The body of a two-jaw air gripper holds its jaws, piston and mount; 1,200 a year. Datum: base centre, X along jaw travel, Z up, mm.
- Room: 140x66, below the finger faces at z63.
- Jaws: T-feet 31.45x14.95, soles z37.5, necks 15.5; play 0.02; stroke 12. Each brings 3,200 N vertically or 120 N m about X.
- Piston: oval 62.4x43.4, corners R19.7, 9 high, underside z8 to z22.3, seal 5.9 up; 24 mm cup on top, 9 deep. Air: 8 bar.
- Rod 12 on centre; bush 18.04x11, seal 12x16x2.5 below it.
- Base cover: 68.4x60x3.8, spigot 62.8x43.8, M4 screws ±27.5, ±23.8.
- Top cover: M3 screws ±15, ±15.
- Mount: X±41, Y±22.5, M6 heads from above, M8 from below, 12H7 sleeves; crosswise at z30.
- Ports: M7 front, X±30, z30; M5 base, (-45.5,15.5), (45.5,-15.5).
- Plugs: 3.5 mm balls, pressed into four air drillings; M5x5 screws in the grease holes and unused base ports.
- T-slot switches, front and back, X±5.

One block has to be cylinder, slideway and mount. I mill it from 6061-T6 bar and hard anodise it, because jaws and piston seal run directly on it. The coat closes the 31.5 x 15 mm slot by 0.03 mm, which leaves the 0.02 mm of play at nominal size. Milling alone can't hold that: each flank may lie 0.015 mm off, so the width varies by ±0.03 mm. I therefore have the coated slot lapped straight and gauged, and paired with jaws that are ground in classes 0.01 mm apart.

The bore is 63 x 44 mm with its roof at z 31.3, where the piston stops. A 23 mm boss hangs from the roof into the piston's cup and houses bush and rod seal without adding height. The bush goes in from above, through a 19 mm opening between the slot's lips.

Closing air enters at the roof and opening air comes down to the base cover, so the piston's seal crosses no hole.

The lips are 9.5 mm thick. At 120 N m the side wall beside the M6 counterbore sees about 70 MPa. Above z 36.5 both sides step in by 0.25 mm, so a side mounting can't pinch the guide.

The model, in CadQuery:

```python
"""Housing."""

import cadquery as cq
from math import radians, sqrt, tan


class Thread:
    def __init__(self, d, pitch, length, drilled):  # length and drilled depth count from the face
        self.d, self.pitch, self.length, self.drilled = d, pitch, length, drilled


class Seat:
    def __init__(self, d, depth):
        self.d, self.depth = d, depth


ON_BASE = (True, True, False)
DRILL_POINT = 140
LEAD = 0.3  # lead-in of seats and spigots
SEAL_LEAD_ANGLE = 30  # lead-in of what a seal passes
SEAL_LEAD_SLOPE = tan(radians(SEAL_LEAD_ANGLE))
HARD_COAT = 0.03  # the housing's anodic coat; half of it grows outward, so a bore or slot closes by this much
LENGTH, WIDTH, HEIGHT = 125, 60, 62
CORNER_LENGTH, CORNER_R, TOP_EDGE = 117.5, 1.2, 0.4
LOWER_LENGTH, LOWER_HEIGHT, LOWER_EDGE, STEP_R = 100, 26, 0.3, 1
RELIEF, RELIEF_Z = 0.25, 36.5  # the sides step in, so that a side mounting can't pinch the guide
RECESS_LENGTH, RECESS_DEPTH = 69, 4.2
MOUNT_X, MOUNT_Y = 41, 22.5
MOUNT_BORE = Seat(11, 24)
MOUNT_THREAD = Thread(8, 1.25, 19, HEIGHT - MOUNT_BORE.depth + 1)
MOUNT_SEAT = Seat(12 + HARD_COAT, 2.6)  # bored 12.030 to 12.048, which the coat closes to 12 H7
MOUNTS = [(i * MOUNT_X, j * MOUNT_Y) for i, j in ((1, 1), (-1, 1), (-1, -1), (1, -1))]
BASE_SEATS = MOUNTS[::2]
CROSS_D, CROSS_Z, CROSS_LEAD = 8.5, 30, 0.15
GROOVE_X, GROOVE_TOP = 5, 41
GROOVE_MOUTH, GROOVE_WIDTH, GROOVE_LIP, GROOVE_DEPTH = 5.3, 6.5, 1.2, 5.3
GROOVE_END = GROOVE_TOP - GROOVE_MOUTH / 2
SLOT_Z, SLOT_WIDTH, SLOT_HEIGHT, SLOT_NECK = 37.5, 31.5, 15, 15.8
LIP_EDGE = 0.5  # clears the root of the jaw's neck
JAW_TRAVEL = 12
BORE_LENGTH, BORE_WIDTH, BORE_R, BORE_LEAD = 63, 44, 20, 0.8
RAMP_ANGLE = 40  # slant of the wedge on the rod that drives the jaws, from the piston's axis; at friction 0.1 each jaw gives about 580 N opening and 560 N closing, 50 mm above its top
RATIO = tan(radians(RAMP_ANGLE))
STROKE = round(JAW_TRAVEL / RATIO, 1)
PISTON_Z, PISTON_HEIGHT = 8, 9
ROOF_Z = PISTON_Z + PISTON_HEIGHT + STROKE
ROOF_RING, ROOF_CHANNEL = Seat(43.4, 0.7), Seat(10, 1.7)  # lead air over the piston when it lies on the roof
ROOF_CHANNEL_X, ROOF_CHANNEL_Y = -25, 7.5
ROD_HOLE = 12.5
BUSH_LENGTH = 11
BUSH_SUNK = 0.2
BUSH_SEAT, BUSH_ACCESS = Seat(18, BUSH_LENGTH + BUSH_SUNK), 19  # the bush goes in from above, between the lips of the slot
BUSH_Z = SLOT_Z - BUSH_SEAT.depth
ROD_SEAL_ROOM = Seat(16, 2.7)
BOSS_D, BOSS_FLOOR = 23, 1
BOSS_Z = BUSH_Z - ROD_SEAL_ROOM.depth - BOSS_FLOOR
PORT_X, PORT_Z, PORT_THREAD = 30, 30, Thread(7, 1, 7.5, 10)
AIR_D, AIR_Y = 3, 15.5
CLOSE_WAY = Seat(AIR_D, WIDTH / 2 - ROOF_CHANNEL_Y)  # to the roof's channel, from the port and from the back past the riser
OPEN_WAY = Seat(AIR_D, WIDTH / 2 - AIR_Y + 0.5)  # from the port to its riser, which is open to the base cover
RISERS, RISER = [(-PORT_X, AIR_Y), (PORT_X, -AIR_Y)], Seat(AIR_D, ROOF_Z - RECESS_DEPTH + 2)
LINK_Z, LINK = 17, Seat(AIR_D, LOWER_LENGTH / 2 - PORT_X + 0.5)  # joins base port and riser, within a deburring tool's reach of both mouths
BASE_PORT_X = 45.5  # ports for supply through an adapter plate
BASE_PORTS, BASE_RISER = [(-BASE_PORT_X, AIR_Y), (BASE_PORT_X, -AIR_Y)], Seat(AIR_D, LINK_Z + 1)
BALL_SEAT = Seat(3.46, 2.85)
PLUG_THREAD = Thread(5, 0.8, 6.5, 9)
PLUG_X, PLUG_Z = 5.5, 47.2  # grease holes
PLUG_WAY = Seat(AIR_D, (WIDTH - SLOT_WIDTH) / 2 + 0.5)
BASE_SCREW_X = 27.5
BASE_SCREW_Y = 23.8
BASE_THREAD = Thread(4, 0.7, 10, 12.5)
BASE_SCREWS = [(i * BASE_SCREW_X, j * BASE_SCREW_Y) for i, j in ((1, 1), (-1, 1), (-1, -1), (1, -1))]
COVER_SCREW_XY = 15
COVER_THREAD = Thread(3, 0.5, 6.5, 7.5)
COVER_HEAD_ROOM = 5.2  # countersink in the housing, clear of the head
COVER_SCREWS = [(i * COVER_SCREW_XY, j * COVER_SCREW_XY) for i, j in ((1, 1), (-1, 1), (-1, -1), (1, -1))]


def facing(point, normal):
    """A place on a face, with z pointing out of the metal."""
    return cq.Location(cq.Plane(origin=point, normal=normal))


UP = (0, 0, 1)
DOWN = (0, 0, -1)
FRONT = (0, -1, 0)
BACK = (0, 1, 0)
LEFT = (-1, 0, 0)
RIGHT = (1, 0, 0)
SIDE_PLUG_PLACES = [facing((x, RELIEF - WIDTH / 2, PLUG_Z), FRONT) for x in (-PLUG_X, PLUG_X)] + [facing((0, WIDTH / 2 - RELIEF, PLUG_Z), BACK)]
BASE_PORT_PLACES = [facing((x, y, 0), DOWN) for x, y in BASE_PORTS]
RISER_PLACES = [facing((x, y, RECESS_DEPTH), DOWN) for x, y in RISERS]
LINK_PLACES = [facing((-LOWER_LENGTH / 2, AIR_Y, LINK_Z), LEFT), facing((LOWER_LENGTH / 2, -AIR_Y, LINK_Z), RIGHT)]
BACK_WAY_PLACE = facing((-PORT_X, WIDTH / 2, ROOF_Z), BACK)
BALL_PLACES = [RISER_PLACES[0], BACK_WAY_PLACE, *LINK_PLACES]


def tapped(thread):
    """The steps of a tapped hole: the thread, then its core hole."""
    return Seat(thread.d, thread.length), Seat(round(thread.d - thread.pitch, 1), thread.drilled)


def stepped_hole(*steps, lead=0.0, flat=0):
    """A hole down from z = 0, widest step first. The first `flat` steps have flat floors, the others end in the drill's point."""
    slope = tan(radians(90 - DRILL_POINT / 2))
    radii = [step.d / 2 for step in steps] + [0]
    points = [(0, 0), (radii[0] + lead, 0)] + ([(radii[0], -lead)] if lead else [])
    for k, step in enumerate(steps):
        cone = 0 if k < flat else (radii[k] - radii[k + 1]) * slope
        points += [(radii[k], -step.depth), (radii[k + 1], -step.depth - cone)]
    return cq.Workplane("XZ").polyline(points).close().revolve(360, (0, 0, 0), (0, 1, 0))


def cut_holes(part, places, *steps, **form):
    """Cuts a stepped hole at each place of the part."""
    hole = stepped_hole(*steps, **form).val()
    return part.cut(cq.Workplane().newObject([hole.moved(place) for place in places]))


def oval(grow=0.0):
    """The bore's outline, grown all round."""
    return cq.Sketch().rect(BORE_LENGTH + 2 * grow, BORE_WIDTH + 2 * grow).vertices().fillet(BORE_R + grow)


def upper_block(low, high, width=WIDTH):
    """A layer of the upper block, with its curved ends."""
    x, y = CORNER_LENGTH / 2, WIDTH / 2
    return (
        cq.Workplane(origin=(0, 0, low))
        .moveTo(x, -y)
        .threePointArc((LENGTH / 2, 0), (x, y))
        .lineTo(-x, y)
        .threePointArc((-LENGTH / 2, 0), (-x, -y))
        .close()
        .extrude(high - low)
        .intersect(cq.Workplane().box(2 * LENGTH, width, 3 * HEIGHT))
        .edges("|Z")
        .fillet(CORNER_R)
    )


def disc(d, low, high):
    """A cylinder about the z axis."""
    return cq.Workplane(origin=(0, 0, low)).circle(d / 2).extrude(high - low)


# Stepped block
lower = cq.Workplane().box(LOWER_LENGTH, WIDTH, LOWER_HEIGHT, centered=ON_BASE).edges("|Z").chamfer(LOWER_EDGE)
upper = upper_block(LOWER_HEIGHT, RELIEF_Z)
relieved = upper_block(RELIEF_Z, HEIGHT, WIDTH - 2 * RELIEF).faces(">Z").edges().chamfer(TOP_EDGE)
step_x, step_z = LOWER_LENGTH / 2 + STEP_R, LOWER_HEIGHT - STEP_R
step_mid = STEP_R * sqrt(0.5)
step = (
    cq.Workplane("XZ")
    .moveTo(-step_x, LOWER_HEIGHT)
    .lineTo(step_x, LOWER_HEIGHT)
    .threePointArc((step_x - step_mid, step_z + step_mid), (LOWER_LENGTH / 2, step_z))
    .lineTo(-LOWER_LENGTH / 2, step_z)
    .threePointArc((-step_x + step_mid, step_z + step_mid), (-step_x, LOWER_HEIGHT))
    .close()
    .extrude(WIDTH / 2, both=True)
)
housing = lower.union(upper).union(relieved).union(step)
relief_edge = (
    cq.Workplane("YZ")
    .polyline([(WIDTH / 2, RELIEF_Z - RELIEF), (WIDTH / 2, RELIEF_Z), (WIDTH / 2 - RELIEF, RELIEF_Z)])
    .close()
    .extrude(LENGTH, both=True)
)
housing = housing.cut(relief_edge).cut(relief_edge.mirror("XZ"))
housing = housing.cut(cq.Workplane().box(RECESS_LENGTH, WIDTH, RECESS_DEPTH, centered=ON_BASE))

# T-slot
half_slot = [
    (SLOT_WIDTH / 2, SLOT_Z),
    (SLOT_WIDTH / 2, SLOT_Z + SLOT_HEIGHT),
    (SLOT_NECK / 2 + LIP_EDGE, SLOT_Z + SLOT_HEIGHT),
    (SLOT_NECK / 2, SLOT_Z + SLOT_HEIGHT + LIP_EDGE),
    (SLOT_NECK / 2, HEIGHT),
]
slot = (
    cq.Workplane("YZ")
    .polyline(half_slot + [(-y, z) for y, z in reversed(half_slot)])
    .close()
    .extrude(LENGTH, both=True)
)
housing = housing.cut(slot).cut(disc(BUSH_ACCESS, SLOT_Z, HEIGHT))

# Oval bore, with an air ring in its roof and a boss for the rod's bush and seal
bore = cq.Workplane().placeSketch(oval()).extrude(ROOF_Z)
mouth = (
    cq.Workplane(origin=(0, 0, RECESS_DEPTH))
    .placeSketch(oval(BORE_LEAD * SEAL_LEAD_SLOPE))
    .extrude(BORE_LEAD, taper=SEAL_LEAD_ANGLE)
)
roof_channel = (
    cq.Workplane(origin=(0, 0, ROOF_Z))
    .center(ROOF_CHANNEL_X, 0)
    .slot2D(2 * ROOF_CHANNEL_Y + ROOF_CHANNEL.d, ROOF_CHANNEL.d, 90)
    .extrude(ROOF_CHANNEL.depth)
)
housing = (
    housing.cut(bore)
    .cut(mouth)
    .cut(disc(ROOF_RING.d, ROOF_Z, ROOF_Z + ROOF_RING.depth))
    .cut(roof_channel)
    .union(disc(BOSS_D, BOSS_Z, ROOF_Z + ROOF_RING.depth))
)
housing = cut_holes(housing, [facing((0, 0, SLOT_Z), UP)], BUSH_SEAT, Seat(ROD_HOLE, SLOT_Z - BOSS_Z), lead=LEAD, flat=2)
housing = cut_holes(housing, [facing((0, 0, BUSH_Z), UP)], ROD_SEAL_ROOM, lead=LEAD, flat=1)

# Sensor grooves
for side in (1, -1):
    for width, start in ((GROOVE_MOUTH, 0), (GROOVE_WIDTH, GROOVE_LIP)):
        housing = housing.cut(
            cq.Workplane("XZ")
            .workplane(offset=side * (WIDTH / 2 - start))
            .pushPoints([(-GROOVE_X, 0), (GROOVE_X, 0)])
            .slot2D(2 * GROOVE_END + width, width, 90)
            .extrude(side * (start - GROOVE_DEPTH))
        )

# Mounting holes
housing = cut_holes(housing, [facing((x, y, HEIGHT), UP) for x, y in MOUNTS], MOUNT_BORE, lead=LEAD, flat=1)
housing = cut_holes(housing, [facing((x, y, 0), DOWN) for x, y in MOUNTS], *tapped(MOUNT_THREAD))
housing = cut_holes(housing, [facing((x, y, 0), DOWN) for x, y in BASE_SEATS], MOUNT_SEAT, lead=LEAD, flat=1)
sides = [facing((x, s * WIDTH / 2, CROSS_Z), (0, s, 0)) for x in (-MOUNT_X, MOUNT_X) for s in (1, -1)]
housing = cut_holes(housing, sides, MOUNT_SEAT, lead=CROSS_LEAD, flat=1)
seat_floors = [side * cq.Location((0, 0, -MOUNT_SEAT.depth)) for side in sides]
housing = cut_holes(housing, seat_floors, Seat(CROSS_D, WIDTH / 2 - MOUNT_SEAT.depth), lead=LEAD, flat=1)

# Cover screws
housing = cut_holes(
    housing,
    [facing((x, y, HEIGHT), UP) for x, y in COVER_SCREWS],
    *tapped(COVER_THREAD),
    lead=(COVER_HEAD_ROOM - COVER_THREAD.d) / 2,
)
housing = cut_holes(housing, [facing((x, y, RECESS_DEPTH), DOWN) for x, y in BASE_SCREWS], *tapped(BASE_THREAD))

# Ports
for x, way in ((-PORT_X, CLOSE_WAY), (PORT_X, OPEN_WAY)):
    housing = cut_holes(housing, [facing((x, -WIDTH / 2, PORT_Z), FRONT)], *tapped(PORT_THREAD), flat=2)
    housing = cut_holes(housing, [facing((x, -WIDTH / 2, ROOF_Z), FRONT)], way)
for place, way in zip(BALL_PLACES, (RISER, CLOSE_WAY, LINK, LINK)):
    housing = cut_holes(housing, [place], BALL_SEAT, way)
housing = cut_holes(housing, RISER_PLACES[1:], RISER)
housing = cut_holes(housing, BASE_PORT_PLACES, *tapped(PLUG_THREAD), BASE_RISER)
housing = cut_holes(housing, SIDE_PLUG_PLACES, *tapped(PLUG_THREAD), PLUG_WAY)

result = housing
```
